We need the seal between the two halves of a robotic mower's chassis. It keeps rain and hose water (IP55) away from motors and boards, and must seal again after the lid has been off for service.

It lies in a channel in the lower half. The channel's centreline runs 1.7 mm outside an octagon with corners at x, y = (-385, ±88), (-354, ±130), (55, ±130) and (85, ±92), all rounded at 14 mm. The channel is 4.8 mm wide at its floor, 5.1 at the top and 4.5 deep, with 0.6 mm radii at the floor. A rib on the lid, 2.2 mm wide, comes down to 3 mm above the floor when the 14 screws are tight. We build 20,000 mowers a year, with one seal in each.

The rib leaves 3 mm of height, and the seal has to press back for years and after reopening. I make it 4 mm high, so that it is squeezed by a quarter, and choose silicone because it takes little permanent set.

Rubber changes shape but not volume, so it needs somewhere to go. The section is 3.6 mm wide, with bevels of 0.8 mm height at all four corners. That is about 13.3 mm² of rubber, against some 14.6 mm² of channel below the rib. A seal that filled the channel would take far more force to close.

The lower bevels clear the radii at the channel's floor. The top keeps a flat 2.4 mm wide, just more than the rib.

The ring is pressed in one piece to the channel's own path, so it has no joint to leak and drops in without stretching. The mould parts at mid-height, where its flash touches neither sealing face.

The part in FreeCAD (millimetres):

```python
"""Main gasket. Drawn free; the lid's rib squeezes it by a quarter. The channel's floor lies at z = 155, and the lid is above."""

import math
import FreeCAD as App
import Part
from FreeCAD import Vector


def whole(half):
    """An outline from its half at positive v. Corners are (u, v) or (u, v, radius)."""
    return half + [(u, -v, *r) for u, v, *r in reversed(half) if v]


RIM_Z = 155  # the channel's floor
TUB_PLAN = whole([(-385, 88, 14), (-354, 130, 14), (55, 130, 14), (85, 92, 14)])
SEAL_OUT = 1.7
GASKET_W = 3.6
GASKET_H = 4


def section(spot, out, levels):
    """The band's upright section at a spot of the tub's outline, with out pointing away from the tub."""
    outer = [spot + out * (SEAL_OUT + width / 2) + Vector(0, 0, z) for z, width in levels]
    inner = [spot + out * (SEAL_OUT - width / 2) + Vector(0, 0, z) for z, width in reversed(levels)]
    return Part.Face(Part.makePolygon(outer + inner + outer[:1]))


def gasket_ring(*levels):
    """A band along the seal line, through levels of (height, width)."""
    spots = [Vector(u, v, 0) for u, v, radius in TUB_PLAN]
    ways = [(b - a).normalize() for a, b in zip(spots, spots[1:] + spots[:1])]

    # The outline runs clockwise, so its outside is on the left
    outs = [Vector(-way.y, way.x, 0) for way in ways]

    pieces = []
    bends = []
    for k, spot in enumerate(spots):
        radius = TUB_PLAN[k][2]
        turn = ways[k - 1].getAngle(ways[k])
        reach = radius * math.tan(turn / 2)
        start = spot - ways[k - 1] * reach
        centre = start - outs[k - 1] * radius
        corner = section(start, outs[k - 1], levels)
        pieces.append(corner.revolve(centre, Vector(0, 0, -1), math.degrees(turn)))
        bends.append((start, spot + ways[k] * reach))

    for bend, following, out in zip(bends, bends[1:] + bends[:1], outs):
        pieces.append(section(bend[1], out, levels).extrude(following[0] - bend[1]))

    return pieces[0].multiFuse(pieces[1:]).removeSplitter()


result = gasket_ring(
    (RIM_Z, GASKET_W - 1.6),
    (RIM_Z + 0.8, GASKET_W),
    (RIM_Z + GASKET_H - 0.8, GASKET_W),
    (RIM_Z + GASKET_H, GASKET_W - 1.2),
)
Part.show(result)
```
